Small gearmotors in a floor robot need an intermediate gear between the motor's pinion and the next wheel. Heights are from the motor's face.

- Driver: 12 teeth, module 0.5, 20 degrees, profile shift +0.3, z = 2.2 to 5.6, at 12 mm centres. This gear turns at a third of its 5,000 rpm.
- Driven: 36 teeth, module 0.5, shift -0.3, z = 5.8 to 8.7, at 12.5 mm centres.
- It turns on a fixed steel pin of 2 mm, between bosses at z = 2.3 and 9.3.
- The case leaves a radius of 10 mm round the pin.
- Worst load: 27 N mm, when the robot's wheel jams. Greased, in a closed case.
- Each robot has four: 400,000 a year.

The centres and speeds fix two sets of teeth: 36 to meet the motor, and 14 to drive the next wheel. I mould both as one acetal piece, so no joint carries the torque, and greased acetal runs on the steel pin without a bush.

The large wheel lies at z = 2.5 to 5.4 and the pinion runs on to 9.1, which leaves 0.2 mm to each boss. Fourteen teeth would be undercut at 20 degrees, so the pinion is shifted out by 0.3 of the module and the wheel in by as much. The pinion's root still has 2 mm of plastic round the 2.1 mm bore.

In a jam the pinion pushes with 27 / 3.5 = 7.7 N over 2.9 mm of shared face. That gives 7.7 / (2.9 x 0.5 x 0.28) = 19 MPa at the root, which acetal takes.

A 1.3 mm recess under the wheel evens out the wall, so the rim shrinks more evenly. The bore has a lead-in for the pin, and the gate sits on the pinion's end, clear of the teeth.

The model, in CadQuery:

```python
"""First gear."""

import math
import cadquery as cq

THIN = 1.5
LEAD = 0.3  # lead-in of a small bore
ARM_W = 16
SHIFT = 0.3
BACKLASH = 0.12
PIN_BORE = 2.1
FIRST = ((0.5, 36), (0.5, 14))
FIRST_W = (2.5, 5.4, 9.1)


def polar(r, angle):
    return r * math.cos(math.radians(angle)), r * math.sin(math.radians(angle))


def tan(angle):
    return math.tan(math.radians(angle))


def turned(profile):
    """A profile of (radius, z) points revolved about the z axis."""
    return cq.Workplane("XZ").polyline(profile).close().revolve(360, (0, 0), (0, 1))


def bore(d, mouth, floor, lead=LEAD):
    """A straight hole with a lead-in at its mouth."""
    way, r = math.copysign(1, floor - mouth), d / 2
    return turned([(0, mouth - way * 0.1), (r + lead, mouth - way * 0.1), (r + lead, mouth), (r, mouth + way * lead), (r, floor), (0, floor)])


def teeth(gear, shift, z0, z1):
    """An involute wheel of 20 degrees from z0 to z1, its first tooth on +x."""
    m, z = gear
    pitch, root, tip = m * z / 2, m * (z / 2 - 1.25 + shift), m * (z / 2 + 1 + shift)
    base = pitch * math.cos(math.radians(20))

    def involute(r):
        return math.sqrt((r / base) ** 2 - 1) - math.acos(base / r)

    def half(r):
        return math.degrees((math.pi / 2 + 2 * shift * tan(20) - BACKLASH) / z + involute(pitch) - involute(max(r, base)))

    def at(r, way, k):
        return polar(r, k * 360 / z + way * half(r))

    profile = cq.Workplane("XY", origin=(0, 0, z0)).moveTo(*at(root, -1, 0))
    for k in range(z):
        if k:
            profile = profile.lineTo(*at(root, -1, k))
        profile = (
            profile.threePointArc(at(pitch + m * shift, -1, k), at(tip, -1, k))
            .lineTo(*at(tip, 1, k))
            .threePointArc(at(pitch + m * shift, 1, k), at(root, 1, k))
        )
    return profile.close().extrude(z1 - z0)


def tip_r(gear):
    return gear[0] * (gear[1] / 2 + 1)


def web(gear, hub_d, face, floor):
    """The recess between a wheel's hub and its rim."""
    r, lean = tip_r(gear) - 2.6 * gear[0] - THIN, abs(floor - face) * tan(3)
    return turned([(hub_d / 2, face), (r, face), (r - lean, floor), (hub_d / 2 + lean, floor)])


gears = FIRST
wheel = FIRST_W[:2]
pinion = FIRST_W[1:]

result = (
    teeth(gears[0], -SHIFT, *wheel)
    .union(teeth(gears[1], SHIFT, *pinion))
    .cut(web(gears[0], 5.6, wheel[0], wheel[0] + (wheel[1] - wheel[0]) * 0.45))
    .cut(bore(PIN_BORE, wheel[0], ARM_W))
)
```
